Three of the four open tube ends of an electric towel rail need a plain closure, fitted after the wiring is in. That makes 30,000 a year.

- Tube: 38 x 25 mm outside with 2.5 mm corner radii, 35.6 x 22.6 mm inside with 1.3 mm radii, painted matte black. The closure should look like part of it.
- A silicone ring seals against the bore from 8 to 10.5 mm inside the tube's end. It needs a seat of 32.6 x 19.6 mm with 0.5 mm corners.
- A 2.9 x 9.5 mm tapping screw comes through the tube's 1.2 mm back wall, 4.5 mm from the end and 13 mm off centre.
- Insulated splices and leads lie behind it; it may reach 15 mm into the tube.
- Warm, damp bathroom with water spray. It must not need an earth wire.

An insulating closure needs no earth, so this is a black moulding in PBT-GF30 V0, which resists heat and flame beside the splices.

A 1 mm flange stops on the tube's end, flush with its sides. Behind it an 8 mm shoulder rests on the back wall, where the screw pulls it. Clearance next to the flange is 0.4 mm at the front and 0.2 mm at each side. The last 2.5 mm steps in to form the ring's seat.

The screw enters the shoulder, between the flange and the ring. Its hole is therefore on the wet side and cannot leak past the seal. The pilot is 2.3 mm across and 9.3 mm deep; the screw reaches 8.3 mm.

The inside is hollowed to a 2.5 mm floor with 1.5 mm walls at the seat, so that it cools evenly, except round the pilot. There the boss runs into the side wall and leaves a solid corner, 7.4 mm wide and 10.8 mm deep. This is up to 5 mm thick, twice the floor, and cools last. The gate belongs beside it, on the shoulder's hidden side, to limit sink on the outer face. Shoulder and hollow have 0.7° of draft, and a side core forms the pilot.

CAD program (FreeCAD, mm):

```python
"""End cap. z = 0 is its outer face, 1 mm outside the tube's end; +z points into the tube, +y to its back wall."""

import math

import FreeCAD as App
import Part
from FreeCAD import Vector

UPRIGHT_W, UPRIGHT_D, UPRIGHT_R = 38, 25, 2.5
UPRIGHT_WALL = 1.2
BORE_W, BORE_D, BORE_R = UPRIGHT_W - 2 * UPRIGHT_WALL, UPRIGHT_D - 2 * UPRIGHT_WALL, UPRIGHT_R - UPRIGHT_WALL
CAP_FLANGE, CAP_SHOULDER, CAP_H, CAP_EDGE_R = 1, 9, 11.5, 0.4  # the flange is flush with the tube's sides
CAP_FLOOR, CAP_WALL, CAP_PLAY, DRAFT = 2.5, 1.5, 0.4, 0.7
CAP_SCREW_X = 13
CAP_SCREW_Z = 5.5
CAP_PILOT, CAP_PILOT_L, CAP_BOSS = 2.3, 9.3, 5.5
GASKET_ROOM = 1.5
LAND_R = 0.5
LAND_W, LAND_D = BORE_W - 2 * GASKET_ROOM, BORE_D - 2 * GASKET_ROOM


def outline(corners, r, z, inset=0):
    """Wire at height z with round, square-angled corners, given counterclockwise; inset moves it inwards."""
    arcs, starts, ends = [], [], []
    for i, (x, y) in enumerate(corners):
        corner = Vector(x, y, z)
        back = (Vector(*corners[i - 1], z) - corner).normalize()
        ahead = (Vector(*corners[(i + 1) % len(corners)], z) - corner).normalize()
        centre = corner + (back + ahead) * r
        convex = ahead.cross(back).z > 0
        radius = r - inset if convex else r + inset
        start, end = centre - ahead * radius, centre - back * radius
        middle = centre - (back + ahead).normalize() * radius
        arcs.append(Part.Arc(start, middle, end).toShape())
        starts.append(start)
        ends.append(end)
    edges = []
    for i, arc in enumerate(arcs):
        edges += [arc, Part.LineSegment(ends[i], starts[(i + 1) % len(starts)]).toShape()]
    return Part.Wire(edges)


def prism(corners, r, z, t, taper=0):
    """Prism with round corners from height z to z + t, narrowing by the taper angle."""
    if taper == 0:
        return Part.Face(outline(corners, r, z)).extrude(Vector(0, 0, t))
    inset = abs(t) * math.tan(math.radians(taper))
    return Part.makeLoft([outline(corners, r, z), outline(corners, r, z + t, inset)], True, True)


def flat(w, h, r, t, taper=0):
    """Flat rectangle with round corners."""
    x, y = w / 2, h / 2
    return prism([(-x, -y), (x, -y), (x, y), (-x, y)], r, 0, t, taper)


def bottom_edges(shape):
    """Edges of the lowest face."""
    return min(shape.Faces, key=lambda face: face.CenterOfMass.z).Edges


flange = flat(UPRIGHT_W, UPRIGHT_D, UPRIGHT_R, CAP_FLANGE)
flange = flange.makeFillet(CAP_EDGE_R, bottom_edges(flange))
shoulder = flat(BORE_W - CAP_PLAY, BORE_D - CAP_PLAY, BORE_R, CAP_SHOULDER - CAP_FLANGE, taper=DRAFT)
land = flat(LAND_W, LAND_D, LAND_R, CAP_H - CAP_SHOULDER)

hollow_x, hollow_y = LAND_W / 2 - CAP_WALL, LAND_D / 2 - CAP_WALL
boss_x, boss_y = CAP_SCREW_X - CAP_BOSS / 2, BORE_D / 2 - CAP_PILOT_L - CAP_WALL
hollow_corners = [
    (-hollow_x, -hollow_y),
    (hollow_x, -hollow_y),
    (hollow_x, boss_y),  # screw boss
    (boss_x, boss_y),
    (boss_x, hollow_y),
    (-hollow_x, hollow_y),
]
hollow = prism(hollow_corners, CAP_WALL / 2, CAP_H, CAP_FLOOR - CAP_H, taper=DRAFT)
hollow = hollow.makeFillet(CAP_WALL / 3, bottom_edges(hollow))

pilot = Part.makeCylinder(
    CAP_PILOT / 2,
    CAP_PILOT_L,
    Vector(CAP_SCREW_X, BORE_D / 2, CAP_SCREW_Z),
    Vector(0, -1, 0),
)

result = (
    flange
    .fuse(shoulder.translated(Vector(0, CAP_PLAY / 2, CAP_FLANGE)))
    .fuse(land.translated(Vector(0, 0, CAP_SHOULDER)))
    .cut(hollow)
    .cut(pilot)
    .removeSplitter()
)
Part.show(result)
```
